- Carries a handwheel's torque to a worm inside a gear case that stands in the rain.
- Positions are from the worm's middle, positive towards the handwheel.
- Worm: 12 mm bore, from -28 to 28, with a 4 mm cross hole at 23.
- Front sleeve: 12 mm reamed bore, open at -32, blind at -45.5.
- Rear sleeve: 12 mm reamed bore from 32 to 92, open to the weather at 92. Water must not get past the shaft here.
- Handwheel: 12 mm bore, hub from 99 to 144, with a 4 mm cross hole at 137.
- The shaft goes in from the handwheel's side, through the rear sleeve and worm.
- Rough use puts 24 N m on it. It turns slowly, about once a week.
- Make 2,000 a year.

Everything on this shaft has a 12 mm bore, so the shaft is one diameter, 11.95 mm, from -44 to 144. That leaves 1.5 mm before the blind end of the front sleeve. Chamfers of 1 mm lead it through the bores.

Rain is stopped by an O-ring of 1.5 mm cord in a groove at 87, inside the rear sleeve and close to its open end. The groove's root is 9.6 mm, the weakest section between handwheel and worm: 24,000 / (π × 9.6³ / 16) = 138 MPa in torsion. Hardened and tempered 420 carries that easily, and it resists rust where the shaft stands outside.

Two 4 mm cross holes, at 23 and 137, take spring pins for worm and handwheel. No keyway or shoulder is needed.

The ends and groove are turned and the holes drilled. After hardening the shaft is ground all along, which a single diameter allows in one pass.

The part in build123d (millimetres):

```python
"""Worm shaft."""

from build123d import *

X = Vector(1, 0, 0)
Z = Vector(0, 0, 1)
RUN = 0.05
SHAFT_D = 12
SHAFT_Y = (-44, 144)
SHAFT_SEAL = 87
CROSS_PIN = 4
WORM_PIN_Y = 23
HAND_Y = 112
HAND_PIN = 25


def boss(d, at, way, length, mode=Mode.ADD):
    add(Solid.make_cylinder(d / 2, length, Plane(at, z_dir=way)), mode=mode)


def hole(d, at, way, depth):
    boss(d, at, way, depth, Mode.SUBTRACT)


def turned(outline, way=Z, rounds=()):
    """An outline of (radius, place along the axis), revolved; rounds are (corner, radius)."""
    plane = Plane.XZ if way == Z else Plane((0, 0, 0), x_dir=Z, z_dir=Z.cross(way))
    with BuildPart() as part:
        with BuildSketch(plane) as section:
            with BuildLine():
                Polyline(*outline, close=True)
            make_face()
            for corner, radius in rounds:
                fillet(section.vertices().sort_by_distance((*outline[corner], 0))[0], radius)
        revolve(axis=Axis((0, 0, 0), way))
    return part.part


def ring(inner, outer, start, end, way=Z):
    return turned([(inner / 2, start), (outer / 2, start), (outer / 2, end), (inner / 2, end)], way)


def groove(root, at, width, way=Z):
    add(ring(root, root + 10, at - width / 2, at + width / 2, way), mode=Mode.SUBTRACT)


def seal_groove(bore, cord, squeeze=0.2):
    """Root diameter and width of the groove in a shaft for an O-ring."""
    return bore - 2 * cord * (1 - squeeze), round(1.3 * cord, 1)


def bar(d, start, end, edge=1):
    """The outline of a shaft with both ends chamfered."""
    return [(0, start), (d / 2 - edge, start), (d / 2, start + edge), (d / 2, end - edge), (d / 2 - edge, end), (0, end)]


with BuildPart() as shaft:
    add(turned(bar(SHAFT_D - RUN, *SHAFT_Y)))
    root, width = seal_groove(SHAFT_D, 1.5)
    groove(root, SHAFT_SEAL, width)
    for z in (WORM_PIN_Y, HAND_Y + HAND_PIN):
        hole(CROSS_PIN, (-SHAFT_D, 0, z), X, 2 * SHAFT_D)

result = shaft.part
```
